The left thigh of a toy robot is a two-part shell; this is the half beside the pelvis. Datum: hip axis and the flat joint between the halves.

- Hip: a fixed 5 mm steel pin with a 9 mm clip, 0.7 mm thick, centred 1.1 mm inboard of the joint. The pelvis's flank is 9.8 mm inboard.
- A fixed 4 mm pin, 8.5 mm forward and 3.5 mm down, passes into the thigh, where it carries a link to the shin. It must end the swing at 10° each way.
- A rocker's fork, 6.1 mm wide, 9 mm behind the hip and 14 mm inboard, must be driven with up to 111 N.
- Knee: 50 mm down; the shin has a 7.15 mm bore and hubs out to 11.7 mm.
- Two 0.8 mm motor wires with a 4 x 2.9 mm plug cross from the pelvis 7.8 mm above the hip.
- Outer half: held by two 2.2 mm tapping screws, one 3 mm behind and 19 mm below the hip, driven from outside, the other on the knee's axis, driven from this side. At each, a 4.5 mm boss on the half that takes the thread enters the other by 1 mm.
- Child's push: 20 N at the knee.
- 200,000 a year.

Three jobs meet around the hip: bearing, stop and drive. I mould them all into one ABS half with a 1.5 mm wall, because separate parts would add play.

The hip's bore is 5.1 mm and about 8 mm long, from a thrust ring that leaves 0.1 mm to the pelvis up to just short of the clip. A slot 4.3 mm wide surrounds the second pin, and its ends stop the swing at 10°. There 20 N x 50 mm becomes 109 N, 9.2 mm from the axis, so ribs run from the hip's boss to the walls.

A 6 mm peg reaches into the fork. With 111 N at 4.8 mm from the face it sees about 27 MPa, fair for ABS if its foot is rounded; it is cored to mould without a sink. A sharp corner would at least double the stress there, past ABS's yield of about 45 MPa. So the foot has a 1 mm radius, which brings the peak down to about 1.6 times, or 43 MPa; 0.5 mm would still leave 51 MPa. Where the thigh's edge falls away under the peg, the radius stands on a pad level with the face. The pad is 8 mm across, so its own foot sees only about 14 MPa and can stay sharp. Round the back, radius and pad run out to the thigh's edge and end there with hardly a corner. Only from 0.7 mm below the peg's axis to 2 mm above it is there no room for them, and the peg itself runs down into the thigh's back. The fork pushes up and down, so the stress there is at most 27 x 2 / 2.95 = 18 MPa, or 37 MPa if a corner doubles it. The radius runs 0.4 mm past the 0.6 mm gap between this face and the pelvis, but there it stands only 0.1 mm out from the peg, and the pelvis's opening leaves at least 0.2 mm round that.

A second slot, 4.6 mm wide, lets the plug through, and slotted tabs on the cross ribs hold the wires. The slots are 0.65 mm wide at the foot and 0.7 mm at the mouth, so they grip the 0.8 mm wires over their whole depth; at 1 mm they would only guide them. At the knee a round cheek covers the hub and carries half of a 7 mm axle.

The part in CadQuery (millimetres):

```python
"""Thigh inner left. The hip's axis is Z and the joint is the XY plane; X points back, Y up and Z outward, so this half (side = -1) lies at -Z."""

import math
import cadquery as cq

WALL = 1.5
SEAM = 0.1  # each rim stands back so far; the halves bear on their bosses
DRAFT = math.tan(math.radians(1.5))
RIB_DRAFT = math.tan(math.radians(0.7))
PIN_DRAFT = math.tan(math.radians(0.55))
SHUT_DRAFT = math.tan(math.radians(3.5))  # on the edges of windows, where the mould's halves shut on each other
RIB = 1.1
PLAY = 0.1  # a side, where mouldings run or slip
SMOOTH = math.inf  # a corner that is blended away altogether


def turned(point, degrees):
    c, s = math.cos(math.radians(degrees)), math.sin(math.radians(degrees))
    return point[0] * c - point[1] * s, point[0] * s + point[1] * c


def oblong(x0, x1, y0, y1):
    return [(x0, y0), (x1, y0), (x1, y1), (x0, y1)]


def bar(a, b, width):
    """The outline of a strip from a to b."""
    n = cq.Vector(b[1] - a[1], a[0] - b[0]).normalized() * (width / 2)
    return [(p[0] + s * n.x, p[1] + s * n.y) for p, s in ((a, 1), (b, 1), (b, -1), (a, -1))]


LEG_X = 27
THIGH = 50
SWING = 10
PILOT = 1.8
PILOT_DEEP = 17
SCREW_HOLE = 2.4
WELL = 4.8
BOSS, SLEEVE, SPIGOT, SCREW_SEAT = 4.5, 7, 1, 2.5  # a boss enters the sleeve across the seam; the head sits so far from the seam
PELVIS = [(-13.4, 11.3, 8, 7), (-12.2, 12.6, 13.5, 12), (-6.8, 17.2, 16.2, 15.5), (13.7, 17.2, 16.4, 16)]
HIP_PIN, LINK_PIN, LINK_AT, WIRE_AT = 5, 4, (-8.5, -3.5), (0, 7.8)  # the links' pin and the wire way are placed from the hip
WIRE_WAY = 4.6
ROCKER_BACK = 9
ROCKER_ARM = 13
ROCKER_PEG = 6
PEG_ROOT = 1  # the radius at the foot of the rocker's peg, which would yield at a sharp corner
PEG_PAD = [(3, -6), (13.18, -6), (11.64, 1), (9.94, 6), (3, 6)]  # bounds that radius and its pad; at the back it keeps just inside the thigh's edge
LEAD_IN = 0.3
CLIP_THICK = 0.7
CLIP_Z = -1.1
THIGH_ROWS = [(-48, -19.6, 9.5, 15.5), (-46.8, -20.3, 10.5, 16), (-38, -20.8, 13.3, 16), (-27, -20, 14.5, 16), (-24, -19.6, 14.5, 14), (-15.8, -18, 14.2, 13.8), (-11.3, -16.8, 13.8, 9.2),
              (0, -14.3, 12.8, 9.2), (8.5, -9.4, 9.2, 9.2), (12.7, -4.2, 4.2, 9)]
THIGH_FACE, THIGH_SLOPE, THIGH_WIDEST = 8.8, 7, 13.5  # the outer face at the hip, its lean, and where that ends
THIGH_SCREW = (3, -19)
HIP_BOSS = 8.4
HIP_RIB = 1.3
CHEEK_D = 17.6
CHEEK_Z = 11.9
CHEEK_TOP = 16.2
KNUCKLE_HALF = 8.5
THIGH_RIBS = (-27, -38)
THIGH_FORKS = list(zip((8, 5), THIGH_RIBS))
FORK_SLOT = 0.65  # at its foot; it grips wires of 0.8


def spans(points, rounds, across):
    """A polyline as straights and blends, each by its control points."""
    last, rounds = len(points) - 1, [0, *rounds, 0]

    def touch(k, other):
        way = points[other] - points[k]
        if rounds[k] != SMOOTH:
            return points[k] + way * min(rounds[k] / way.Length, 0.3)
        if 0 < other < last:
            return points[k] + way * 0.5
        return points[k] + way * ((0.6 - points[k].z) / way.z if across else 0.85)

    out = []
    for k in range(last):
        if rounds[k]:
            out.append([touch(k, k - 1), points[k], touch(k, k + 1)])
        if not rounds[k] == rounds[k + 1] == SMOOTH:
            out.append([touch(k, k + 1), touch(k + 1, k)])
    return out


def shrunk(cage, wall):
    """The cage with every facet and both ends moved in by wall."""
    rows, columns = len(cage), len(cage[0])
    facets = {(i, j): (cage[i + 1][j + 1] - cage[i][j]).cross(cage[i + 1][j] - cage[i][j + 1]) for i in range(rows - 1) for j in range(columns - 1)}
    outward = math.copysign(1, sum(n.z for n in facets.values()))
    ends = {}
    for i, inside in ((0, 1), (rows - 1, rows - 2)):
        n = (cage[i][-1] - cage[i][0]).cross(cage[i][columns // 2] - cage[i][0]).normalized()
        ends[i] = n if n.dot(sum(cage[i], cq.Vector()) - sum(cage[inside], cq.Vector())) > 0 else n * -1

    def moved(i, j):
        normals = [facets[k].normalized() * outward for k in ((i - 1, j - 1), (i - 1, j), (i, j - 1), (i, j)) if k in facets]
        planes = [(n, -wall, 1) for n in normals] + [(cq.Vector(0, 0, 1), 0, 1e6)] * (j in (0, columns - 1)) + [(ends.get(i), -wall, 1e6)] * (i in ends)
        a, b, c = (sum((n * (n.dot(e) * weight) for n, _, weight in planes), e * 0.03) for e in (cq.Vector(1, 0, 0), cq.Vector(0, 1, 0), cq.Vector(0, 0, 1)))
        want = sum((n * (d * weight) for n, d, weight in planes), cq.Vector())
        point = cage[i][j] + cq.Vector(want.dot(b.cross(c)), want.dot(c.cross(a)), want.dot(a.cross(b))) * (1 / a.dot(b.cross(c)))
        return point - ends[i] * (ends[i].dot(point - cage[i][0]) + wall) if i in ends else point

    return [[moved(i, j) for j in range(columns)] for i in range(rows)]


def patch(net):
    """The surface over a net of two or three control points each way."""
    if len(net) == 2 or len(net[0]) == 2:
        lines = net if len(net) == 2 else zip(*net)
        return cq.Face.makeRuledSurface(*(cq.Edge.makeBezier(list(line)) for line in lines))
    sides = [net[0], [line[-1] for line in net], net[-1][::-1], [line[0] for line in net][::-1]]
    weights = [((1 - t) ** 2, 2 * t * (1 - t), t ** 2) for t in (0.25, 0.5, 0.75)]
    inside = [sum((net[i][j] * (u[i] * v[j]) for i in range(3) for j in range(3)), cq.Vector()) for u in weights for v in weights]
    return cq.Face.makeNSidedSurface([cq.Edge.makeBezier(side) for side in sides], inside)


def skin(sections, corners, bends, wall=0.0, side=1, past=2.0):
    """A half body through sections (place, [(across, height), ...]) that run from rim to rim. Corners of the sections and bends between them
    are blended over the lengths given. Flanks and ends get their draft; the body reaches past the seam, and with wall it is the room inside."""
    cage = []
    for i, (place, points) in enumerate(sections):
        middle, lean = (points[0][0] + points[-1][0]) / 2, DRAFT * ((i == 0) - (i == len(sections) - 1))
        cage.append([cq.Vector(a - DRAFT * h * max(-1, min(1, (a - middle) / 2)), place + lean * h, h) for a, h in points])
    cage = shrunk(cage, wall) if wall else cage
    for row in cage:
        for rim, near in ((0, 1), (-1, -2)):
            row[rim] = row[rim] + (row[rim] - row[near]) * ((past + row[rim].z) / (row[near].z - row[rim].z))
    across = [spans(row, corners, True) for row in cage]
    sided = lambda line: [cq.Vector(p.x, p.y, side * p.z) for p in line]
    nets = [[[sided(line) for line in net] for net in zip(*(spans(line, bends, False) for line in zip(*strip)))] for strip in zip(*across)]
    faces = [patch(net) for strip in nets for net in strip]
    caps, closers = [], []
    for k in (0, -1):
        closers.append(cq.Edge.makeLine(nets[0][k][0][k], nets[-1][k][-1][k]))
        caps.append([cq.Edge.makeBezier([line[k] for line in strip[k]]) for strip in nets] + closers[-1:])
    caps.append([cq.Edge.makeBezier(net[k]) for k in (0, -1) for net in nets[k]] + closers)
    faces += [cq.Face.makeFromWires(cq.Wire.assembleEdges(edges)) for edges in caps]
    return cq.Solid.makeSolid(cq.Shell.makeShell(faces)).fix()


def boxy(low, high, height, flank, shoulder, crown=0.0, lean=0.0):
    """A section with two flanks that lean in, chamfers (flank down, shoulder in) and a crowned top."""
    middle = (low + high) / 2
    return [(low, 0), (low + lean, height - flank), (low + shoulder, height), (middle, height + crown), (high - shoulder, height), (high - lean, height - flank), (high, 0)]


def grown(points, by):
    """A polygon with its sides moved out."""
    flat = [cq.Vector(p[0], p[1]) for p in points]
    turn = math.copysign(1, sum(a.cross(b).z for a, b in zip(flat, flat[1:] + flat[:1])))
    normals = [cq.Vector((b - a).y, -(b - a).x).normalized() * turn for a, b in zip(flat, flat[1:] + flat[:1])]
    return [p + (m + n) * (by / (1 + m.dot(n))) for p, m, n in zip(flat, normals[-1:] + normals, normals)]


def ring(points, z, by=0.0):
    return cq.Wire.makePolygon([cq.Vector(p.x, p.y, z) for p in grown(points, by)], close=True)


def prism(points, z0, z1, draft=DRAFT):
    """An outline at z0, drawn to z1 and narrowing by its draft."""
    return cq.Solid.makeLoft([ring(points, z0), ring(points, z1, -draft * abs(z1 - z0))], True)


def post(at, d, z0, z1, draft=RIB_DRAFT):
    """A round post or hole, d across at z0 and narrowing toward z1."""
    base, height = cq.Plane((*at, z0), (0.6, 0.8, 0), (0, 0, z1 - z0)), abs(z1 - z0)
    return cq.Solid.makeCone(d / 2, d / 2 - draft * height, height).moved(cq.Location(base))


def lathed(profile, at=(0, 0, 0), axis=(0, 0, 1)):
    """A profile (radius, place) revolved about an upright axis."""
    body = cq.Workplane("XZ").polyline(profile).close().revolve(360, (0, 0, 0), (0, 1, 0))
    return body.val().moved(cq.Location(cq.Plane(at, (0.6, 0.8, 0), axis)))


def beyond(side, z=SEAM):
    """All that lies across the seam."""
    return cq.Solid.makeBox(400, 400, 100, cq.Vector(-200, -200, z - 100 if side > 0 else -z))


def slot(a, b, wide, z0, z1):
    """A long hole from a to b, wide across, from z0 to z1."""
    middle, run = (cq.Vector(*a) + cq.Vector(*b)) * 0.5, cq.Vector(*b) - cq.Vector(*a)
    outline = cq.Sketch().rect(run.Length + wide, wide).vertices().fillet(wide / 2 - 0.02)
    body = cq.Workplane("XY", origin=(0, 0, z0)).placeSketch(outline).extrude(z1 - z0)
    return body.rotate((0, 0, 0), (0, 0, 1), math.degrees(math.atan2(run.y, run.x))).translate(middle).val()


REACH = 40  # bosses and ribs run on until they meet the wall


def hollow(side, room, inside):
    """What is taken from a half body: all across the seam, and its room less the bosses and ribs in it."""
    return beyond(side).fuse(room).cut(*inside)


def boss(at, side, start=-SPIGOT, d=BOSS):
    return post(at, d, side * start, side * REACH, -RIB_DRAFT)


def rib(points, side, start=SEAM):
    return prism(points, side * start, side * REACH, draft=-RIB_DRAFT)


COVE = [(-0.1, 0.9), (0.2, 0.2), (0.9, -0.1)]  # a fillet's section, from inside the rib to inside the wall: out from the flank, in from the wall
COVE_REACH = COVE[-1][0] - 0.05


def cove(room, flank):
    """The space inside the fillet between a rib's flank (a plane, its Y away from the seam) and the wall of a room."""
    wires = []
    for out, inset in COVE:
        plane = cq.Plane(flank.origin + flank.zDir * out, flank.xDir, flank.zDir)
        section = room.intersect(cq.Face.makePlane(200, 200, plane.origin, plane.zDir))
        wall = cq.Wire.assembleEdges([edge for edge in section.Edges() if plane.toLocalCoords(edge.positionAt(0.5)).y > -1.9])
        points = [plane.toLocalCoords(p) for p in wall.positions([k / 60 for k in range(61)])]
        points = points if points[0].x < points[-1].x else points[::-1]
        middle, half, high = (points[0].x + points[-1].x) / 2, (points[-1].x - points[0].x) / 2, max(p.y for p in points)
        points = [plane.toWorldCoords((middle + (p.x - middle) * (1 - inset / half), p.y * (1 - inset / high))) for p in points]
        wires.append(cq.Wire.assembleEdges([cq.Edge.makeSpline(points, parameters=list(range(61))), cq.Edge.makeLine(points[-1], points[0])]))
    return cq.Solid.makeLoft(wires)


def cross_rib(room, y, side, start, span=(-REACH, REACH), thick=RIB):
    """A rib across a room, from y to y + thick, with a fillet on both flanks."""
    flanks = [cq.Plane((0, at - way * RIB_DRAFT * start, 0), (-way * side, 0, 0), (0, way, -side * RIB_DRAFT)) for at, way in ((y, -1), (y + thick, 1))]
    fillets = rib(oblong(*span, y - COVE_REACH, y + thick + COVE_REACH), side, start).cut(*(cove(room, flank) for flank in flanks))
    return rib(oblong(*span, y, y + thick), side, start).fuse(fillets)


def pilot(at, side, end, start=-SPIGOT):
    return post(at, PILOT, side * (start - 0.5), side * min(end, start + PILOT_DEEP), PIN_DRAFT)


def well(at, side):
    """Through a sleeve: the socket for the boss with its lead-in, the screw's hole, and the way in for its head."""
    socket = BOSS / 2 + PLAY
    return lathed([(0, -0.5), (socket + 0.3, -0.5), (socket + 0.3, SEAM), (socket, SEAM + 0.3), (socket, SPIGOT), (SCREW_HOLE / 2, SPIGOT), (SCREW_HOLE / 2, SCREW_SEAT), (WELL / 2, SCREW_SEAT), (WELL / 2 + RIB_DRAFT * REACH, REACH), (0, REACH)], (*at, 0), (0, 0, side))


def bore(d, z0, z1, at=(0, 0), draft=0.0):
    """A hole from z0, where it has a lead-in, to z1. With draft it narrows toward z1, and is d across at its narrow end."""
    step, taper = math.copysign(LEAD_IN, z1 - z0), draft * abs(z1 - z0)
    mouth, end = d / 2 + max(taper, 0), d / 2 - min(taper, 0)
    return lathed([(0, z0 - step), (mouth + LEAD_IN, z0 - step), (mouth + LEAD_IN, z0), (mouth, z0 + step), (end, z1), (0, z1)], (*at, 0))


def thigh_face(y):
    return min(THIGH_FACE - y * math.tan(math.radians(THIGH_SLOPE)), THIGH_WIDEST) - 2.2 * (y > 10)


def thigh_form(side, wall=0.0):
    sections = [(y, boxy(front, back, thigh_face(y) if side > 0 else inner, min(3.4, 0.3 * thigh_face(y)), min(3.2, (back - front) / 4), lean=0.4)) for y, front, back, inner in THIGH_ROWS]
    bends = [0, SMOOTH, 0.5, 0.5, 0.5, 0.5, SMOOTH, SMOOTH]
    rows = [k for k in range(len(sections)) if k != 1 or not wall]
    return skin([sections[k] for k in rows], [0.5, 0.5, 0, 1, 1], [bends[k - 1] for k in rows[1:-1]], wall, side)


KNEE = (0, -THIGH)


def knee_notches(side):
    """Room under the thigh for the shin's knuckle and its hubs."""
    return [prism(oblong(-15.8, 8.5, -50, -45), side * (KNUCKLE_HALF + 0.7), -side, draft=-SHUT_DRAFT), post(KNEE, CHEEK_D + 0.1, side * CHEEK_Z, -side, -SHUT_DRAFT)]


def cheek(side):
    return post(KNEE, CHEEK_D, side * CHEEK_Z, side * (CHEEK_TOP if side > 0 else CHEEK_TOP + 1.2), 0.24)


def ring_recess(at, inner, outer, z, side):
    return lathed([(inner / 2, z), (outer / 2, z), (outer / 2 + 0.8, z + 4), (inner / 2 - 0.4, z + 4)], (*at, 0), (0, 0, side))


def thigh_ribs(side, room):
    """Across the thigh, and from the hip's bearing to the screw's boss and the walls."""
    ends = [(0, 14)] if side > 0 else [(-10, 8), (10, 8), (ROCKER_BACK, 0)]
    heading = math.degrees(math.atan2(*THIGH_SCREW[::-1]))
    axis = cq.Vector(0, 0, 0), cq.Vector(0, 0, 1)
    spine = cross_rib(room.rotate(*axis, -heading), -HIP_RIB / 2, side, 2, (0, math.hypot(*THIGH_SCREW)), HIP_RIB).rotate(*axis, heading)
    return [*(cross_rib(room, y, side, 5) for y in THIGH_RIBS), spine, *(rib(bar((0, 0), end, HIP_RIB), side, 2) for end in ends)]


def wire_forks(places, side):
    """Tabs on the ribs that reach past the seam."""
    return [rib(oblong(x - 2, x + 2, y + PLAY, y + RIB), side, -1.8) for x, y in places]


def fork_slots(places, side):
    return [prism(oblong(x - FORK_SLOT / 2, x + FORK_SLOT / 2, y - 1, y + RIB + 1), side * 1.1, -side * 2.5, draft=-PIN_DRAFT) for x, y in places]


def swung(at, spare):
    """The ends of a slot in the thigh round a place of the pelvis."""
    return turned(at, SWING - spare), turned(at, spare - SWING)


def knee_axle(side):
    """Half of it, with a lead-in."""
    r = SLEEVE / 2
    return lathed([(0, SEAM), (r - LEAD_IN, SEAM), (r, SEAM + LEAD_IN), (r + RIB_DRAFT * CHEEK_Z, CHEEK_Z + 0.5), (0, CHEEK_Z + 0.5)], (*KNEE, 0), (0, 0, side))


def peg_foot(at, d, face):
    """The radius at a peg's foot, in short straights from inside the peg to inside the face. Where the face falls away
    it stands on a pad; both end at the thigh's back edge."""
    r, top = d / 2 - 0.07, face + 0.02
    arc = [(r + PEG_ROOT - x, top - PEG_ROOT + y) for x, y in (turned((PEG_ROOT, 0), 18 * k) for k in range(6))]
    pad = lathed([(0, top - PEG_ROOT), *arc, (r + PEG_ROOT + 4.5 * DRAFT, face + 4.5), (0, face + 4.5)], (*at, 0))
    return pad.intersect(prism(PEG_PAD, face + 5, face - 2))


THRUST_Z = PELVIS[-1][1] + PLAY - LEG_X  # the ring that the thigh leans on the pelvis with


def make_thigh_inner_left():
    face, peg, peg_end = -THIGH_ROWS[7][3], (ROCKER_BACK, 0), ROCKER_ARM - 1.4 - LEG_X
    thigh = thigh_form(-1)
    thigh = thigh.fuse(post((0, 0), HIP_BOSS + 0.6, face + 0.5, THRUST_Z), post(peg, ROCKER_PEG, face + 5, peg_end, PIN_DRAFT), peg_foot(peg, ROCKER_PEG, face)).clean()  # thrust ring, and rocker peg with its foot
    room = thigh_form(-1, WALL)
    bosses = [boss(THIGH_SCREW, -1), boss((0, 0), -1, CLIP_THICK / 2 + PLAY - CLIP_Z, HIP_BOSS), boss(peg, -1, 2.2, ROCKER_PEG - 0.4), boss(KNEE, -1, CHEEK_Z - 0.6, CHEEK_D + 2)]
    thigh = thigh.cut(hollow(-1, room, [*bosses, *thigh_ribs(-1, room), *wire_forks(THIGH_FORKS, -1)])).clean()
    thigh = thigh.cut(*knee_notches(-1)).clean()
    thigh = thigh.fuse(cheek(-1)).fuse(knee_axle(-1)).clean()
    spare = math.degrees(0.15 / math.hypot(*LINK_AT))  # the links' pin meets the ends of its slot: the leg's stops
    thigh = thigh.cut(slot(*swung(LINK_AT, spare), LINK_PIN + 0.3, -5.5, -11), slot(*swung(WIRE_AT, 0), WIRE_WAY, -6, -11), bore(HIP_PIN + PLAY, THRUST_Z, 1, draft=-PIN_DRAFT), post(peg, 2.4, -1, peg_end + WALL, PIN_DRAFT))
    thigh = thigh.cut(well(KNEE, -1), pilot(THIGH_SCREW, -1, 12), ring_recess(KNEE, 8, 11.4, CHEEK_TOP - 1, -1), *fork_slots(THIGH_FORKS, -1))
    return cq.Workplane(obj=thigh.clean())


result = make_thigh_inner_left()
```
